Needed: the pivot on which a robot vacuum's front caster swivels, 50,000 a year. Heights are above the floor, on the swivel axis.

- The caster body turns on it in a bore of 5.1 to 5.25 mm, from z 23.5 to 32. Below the bore is an 8.4 mm recess, open downward.
- Above, the chassis has a 5.06 mm socket from z 32.5 to 38.8. Four sprung tongues then narrow it to 4.36 mm between z 39.2 and 40.1, and flare open above that.
- It goes in from below with one push and must then carry the hanging caster when the robot is lifted.
- The roller's top is at z 21; nothing may hang below that.
- Worst load: 15 N sideways at z 10.5, when the wheels push the roller against a sill.
- Damp floors, dust and hair.

The side load decides the material. It acts 22 mm below the socket's mouth: 15 x 22 = 330 N mm. In a 5 mm round shank that is about 27 MPa, which is little for steel, while a plastic pin would creep and lean.

I make it as a headed pin in C10C steel. Cold heading forms the head and point without chips, the groove is rolled, and zinc plating protects it from damp.

The head is 8 mm across and 1.4 mm thick. It sits inside the recess and stops at z 22, clear of the roller. Its upper face is at z 23.4, which leaves the caster body 0.1 mm of play to swivel.

Near the top a groove 4.3 mm in diameter and 2.05 mm long takes the tongues. The shank above it is again 5 mm, so its shoulder rests on them. The end tapers to 3.6 mm and spreads the tongues as the pin is pushed in.

The model, in FreeCAD:

```python
"""Caster stem."""

import FreeCAD as App
import Part
from FreeCAD import Vector

STEM_D = 5
STEM_Z = 23.5
STEM_HEAD_D, STEM_NECK_D, STEM_ENDS, STEM_GROOVE, STEM_POINT = 8, 4.3, (22, 43.5), (38.7, 40.75), (1.8, 41.8)


def turned(*profile):
    """A profile in (r, z), revolved about z."""
    points = [Vector(radius, 0, z) for radius, z in profile]
    face = Part.Face(Part.makePolygon(points + points[:1]))
    return face.revolve(Vector(0, 0, 0), Vector(0, 0, 1), 360)


r, neck, head, (low, top), under = STEM_D / 2, STEM_NECK_D / 2, STEM_HEAD_D / 2, STEM_ENDS, STEM_Z - 0.1

result = turned(
    (0, low), (head - 0.3, low), (head, low + 0.3), (head, under), (r, under),
    (r, STEM_GROOVE[0]), (neck, STEM_GROOVE[0]), (neck, STEM_GROOVE[1]), (r, STEM_GROOVE[1]),
    (r, STEM_POINT[1]), (STEM_POINT[0], top), (0, top),
)
Part.show(result)
```
